An unmanned aeroplane lands on its back on a cage of four bent stainless rods, which fold and are then replaced. The cage needs a foot that holds the rods and comes off from outside. It stands on an aluminium plate with an M10 thread on the axis; the plate's top is zero. The engine cowl's skin lies 24.5 mm above it, with a 35 mm hole and a round seat 64 mm across, and must carry no load. The rods are 8 mm thick and come in level from four sides at 36 mm, straight from 32 mm off the axis inward. The cage takes 6 kN downward, and the ground drags at it with 1.4 kN up to 194 mm above the plate. Rain should stay out of the cowl. We need 30 a year, and more as spares.

The drag matters more than the 6 kN, because it acts high up: 1.4 kN × 194 mm = 272 N m at the plate. A stem of 32 mm carries that with 272,000 / 3,217 mm³ + 7 = 92 MPa, a third of what 6061-T6 bears, and passes the cowl's hole with 1.5 mm all round.

All but the rods' four bores is round about one axis, so it is turned from bar, cross-drilled and anodised. An M10 thread 17 mm deep in the foot takes a stud, and the whole cage screws off. The stud works hardest: the foot tips about its bevelled edge, 15.5 mm off the axis. The drag can come before the full 6 kN holds the foot down, so that help isn't counted: 272 N m / 15.5 mm = 17.5 kN gives 300 MPa on 58 mm². Plain class 4.6 steel yields at 240, so the stud must be of class 8.8, which yields at 640. A 62 mm flange above the cowl covers the hole like a lid without resting on it.

The head is 56 mm across at the rods, so its four 8.1 mm bores hold each rod over 18 mm. A rod yields at about 85 mm³ × 300 MPa = 26 N m, which presses on the bore's mouth with 6 × 26,000 / (8 × 18²) = 60 MPa. Its quarter of the 6 kN adds 4 × 1,500 / (8 × 18) = 42 MPa, and the sum of 102 is still well under half of what 6061-T6 bears.

The model, in build123d:

```python
"""Damper base. z = 0 is the flange's underside, 25 mm above the plate that the foot stands on."""

import math
from build123d import *

HOOP_D = 8
HOOP_START = (10, 11)
DAMPER_BASE = [(0, -25), (15.5, -25), (16, -24.5), (16, 0), (31, 0), (31, 4), (28, 6), (28, 16), (30, 18), (30, 21), (28, 23), (0, 23)]
DAMPER_STUD = (10, 24)
DAMPER_STUD_DEPTH = 17


def rod(d, start, end):
    way = Vector(end) - Vector(start)
    return Solid.make_cylinder(d / 2, way.length, Plane(start, z_dir=way))


def peg(d, z0, z1, place=Location()):
    return place * rod(d, (0, 0, z0), (0, 0, z1))


def outline(corners):
    """A face from its corners (u, v) or (u, v, radius)."""
    points, marks = [Vector(c[0], c[1]) for c in corners], []
    for k, (here, corner) in enumerate(zip(points, corners)):
        back, on = (points[k - 1] - here).normalized(), (points[(k + 1) % len(points)] - here).normalized()
        radius, half = (*corner, 0)[2], math.acos(back.dot(on)) / 2
        leg = radius / math.tan(half)
        marks.append((here + back * leg, here + (back + on).normalized() * (radius / math.sin(half) - radius), here + on * leg) if radius else (here,))
    edges = []
    for mark, following in zip(marks, marks[1:] + marks[:1]):
        edges += [Edge.make_three_point_arc(*mark)] if len(mark) == 3 else []
        edges.append(Edge.make_line(mark[-1], following[0]))
    face = Face(Wire(edges))
    return face if face.normal_at().Z > 0 else -face


def turned(profile):
    with BuildPart() as part:
        with BuildSketch(Plane.XZ):
            add(outline(profile))
        revolve(axis=Axis.Z)
    return part.part


thread, foot = DAMPER_STUD[0], DAMPER_BASE[0][1]
with BuildPart() as base:
    add(turned(DAMPER_BASE))
    add([Rot(0, 0, 90 * k) * rod(HOOP_D + 0.1, (HOOP_START[0] - 0.3, 0, HOOP_START[1]), (40, 0, HOOP_START[1])) for k in range(4)], mode=Mode.SUBTRACT)
    add(peg(thread, foot, foot + DAMPER_STUD_DEPTH), mode=Mode.SUBTRACT)  # M10

result = base.part
```
